The bucket of a model excavator has a shell of five steel strips, each 9.8 mm wide, side by side at 10 mm pitch, and hangs from an ear screwed to the middle strip alone. This part lies under the shell's flat and takes the ear's load out to the two cheeks. From the middle strip's first hole, the ear's M4 screws are at 0, 10 and 20 mm along the strip; the other four strips are screwed at 0. The cheeks' inner faces are 25 mm to each side, with screws at 0 and 20 mm along, about 7 mm below the shell. A finger may press 15 N on the lip, 66 mm from the bucket's pivot. Yearly need: 10,000.

Load comes in at the middle and must leave at both sides, so the part is a plate that spans all five strips, with a flange down at each cheek. I make it from 0.8 mm DC01 in a progressive die, then tumble and zinc plate it.

The floor is 50 mm wide and 29.8 mm long, with three by five holes that match the strips. All three ear screws pass through it, so the ear can't bend one strip on its own.

The flanges are 12 mm deep. They have slots instead of holes, which take a screw anywhere from 5 to 7.5 mm below the shell, because the cheek screws are only about 7 mm down. The slots leave 2.4 mm of steel to the flange's edge.

With 15 N on the lip I estimate about 160 MPa in the plate, still to be tested.

The part in build123d (millimetres):

```python
"""Bucket back. A flanged plate under the shell's flat, which carries the ear's load out to both cheeks.

Drawn upside down: the face on z = 0 lies against the shell, and the flanges point up.
The middle strip's first hole is at x = -10, y = 0.
"""

import math
from build123d import *

PITCH = 10
T = 0.8  # every steel piece
GAP = 0.2  # between neighbours on the grid
WIDTH = PITCH - GAP
EDGE = WIDTH / 2
HOLE, HOLE_R = 4.2, 0.5  # square hole for M4
CORNER_R = 2.5
BEND_R = 0.5
HOLE_AT = 5  # from a bracket's heel to its hole
SLOT_END, SLOT_LEG = 7.5, 12
BUCKET_STRIPS = 5
UP = Vector(0, 0, 1)
BACK, FRONT = Vector(1, 0, 0), Vector(-1, 0, 0)
RIGHT, LEFT = Vector(0, 1, 0), Vector(0, -1, 0)


def grid(count, middle=0):
    return [middle + (k - (count - 1) / 2) * PITCH for k in range(count)]


def polar(angle):
    """A direction in the XZ plane, from +x toward +z."""
    return Vector(math.cos(math.radians(angle)), 0, math.sin(math.radians(angle)))


def square_hole():
    with BuildSketch() as hole:
        RectangleRounded(HOLE, HOLE, HOLE_R)
    return hole.sketch


def setback(bend=90):
    """From the heel of a bend to where the flat begins."""
    return (BEND_R + T) * math.tan(math.radians(bend / 2))


def leg(columns, length, hole=None, bend=90):
    """One leg of a bent piece, y from the heel: with a row of holes, or else of slots."""
    with BuildSketch() as blank:
        if columns == 1:
            SlotOverall(2 * length, WIDTH, rotation=90)
        else:
            RectangleRounded(columns * PITCH - GAP, 2 * length, CORNER_R)
        split(bisect_by=Plane((0, setback(bend), 0), z_dir=RIGHT))
        with Locations(*[(x, hole or (HOLE_AT + SLOT_END) / 2) for x in grid(columns)]):
            if hole:
                add(square_hole(), mode=Mode.SUBTRACT)
            else:
                SlotCenterToCenter(SLOT_END - HOLE_AT, HOLE, rotation=90, mode=Mode.SUBTRACT)
    return blank.sketch


def flange(blank, columns, heel=0, bend=90):
    """A leg folded up about the line y = heel, with its bend."""
    inward = Vector(0, polar(bend).Z, polar(bend).X)
    root = heel + setback(bend)
    with BuildPart() as folded:
        with BuildSketch(Plane((0, root, T / 2), x_dir=BACK, z_dir=LEFT)):
            Rectangle(columns * PITCH - GAP, T)
        revolve(axis=Axis((0, root, T + BEND_R), FRONT), revolution_arc=bend)
        extrude(Plane((0, heel, 0), x_dir=FRONT, z_dir=inward) * blank, T, dir=inward)
    return folded.part


def web(columns, width, rows, aside=0):
    with BuildSketch() as blank:
        Rectangle(columns * PITCH - GAP, width - 2 * setback())
        with Locations((0, aside)), GridLocations(PITCH, PITCH, columns, rows):
            add(square_hole(), mode=Mode.SUBTRACT)
    return blank.sketch


def channel(columns, width, floor, side=None):
    """A floor on z = 0 with a flange folded up at each side."""
    wall = flange(side or leg(columns, HOLE_AT + EDGE, HOLE_AT), columns, heel=-width / 2)
    with BuildPart() as piece:
        extrude(floor, T, dir=UP)
        add(wall)
        mirror(wall, Plane.XZ)
    return piece.part


width = BUCKET_STRIPS * PITCH

result = channel(3, width, web(3, width, BUCKET_STRIPS), leg(3, SLOT_LEG))
```
